Neighbouring battery modules in a charging robot are joined in series by a short conductor across their terminals.

- Two flat terminals at the same height, 160 mm apart, each with an M6 thread. The modules are bolted down before the conductor goes on, so the distance doesn't change in use. But each module is set on 6 mm pins in 7 mm holes, so the distance can be up to 1 mm out either way.
- Each terminal already carries a flat bar 22 mm wide. A screw with a 14 mm washer clamps the stack.
- Current: 68 A for up to an hour, in a closed tub without moving air.
- An insulating cover's inside stands 22.5 mm from the terminals' centre line.
- The joints must stay good for years without retightening or cleaning.
- Quantity: 800 a year.

There is no air to cool it, so the conductor should hardly warm at all. A copper bar of 20 × 3 mm carries 68 A at 1.1 A/mm², and 1.7 beside the screw holes. Over 160 mm its resistance is about 46 µΩ, so it makes only 0.2 W.

The width of 20 covers the 14 mm washer fully, and leaves 12.5 mm to the cover. The ends are rounded about the holes, so no corner points at it. As the modules don't move in use, the bar can stay straight and flat. But two round holes of 6.6 mm for M6 would take up only 0.6 mm of the 1 mm by which the terminals' distance can be out, and the bar wouldn't go onto every pair of modules. So one hole is a slot 6.6 mm wide and 8 mm long, along the bar: together they take up 1.3 mm, and the washer still covers the slot.

It is laser cut, tumbled to take off the burrs, which would hold the joint open, and tinned so that the contact faces don't oxidise.

The part in build123d (millimetres):

```python
"""Module busbar."""

from functools import cache
from build123d import *

MODULE_PITCH = 160
BAR_W = 20
BAR_T = 3
BAR_SLOT = 8  # length of the slot at one end, as the terminals' distance can be 1 out
CLEAR = {3: 3.4, 4: 4.5, 5: 5.5, 6: 6.6, 8: 9, 10: 11}


def flat_bar(span, width, t, first, second, slot):
    """A bar with round ends, from a hole at the origin to a slot along +x."""
    with BuildPart() as bar:
        with BuildSketch():
            with Locations((span / 2, 0)):
                SlotCenterToCenter(span, width)
            Circle(first / 2, mode=Mode.SUBTRACT)
            with Locations((span, 0)):
                SlotOverall(slot, second, mode=Mode.SUBTRACT)
        extrude(amount=t)
    return bar.part


@cache
def make_module_busbar():
    return flat_bar(MODULE_PITCH, BAR_W, BAR_T, CLEAR[6], CLEAR[6], BAR_SLOT)


result = make_module_busbar()
```
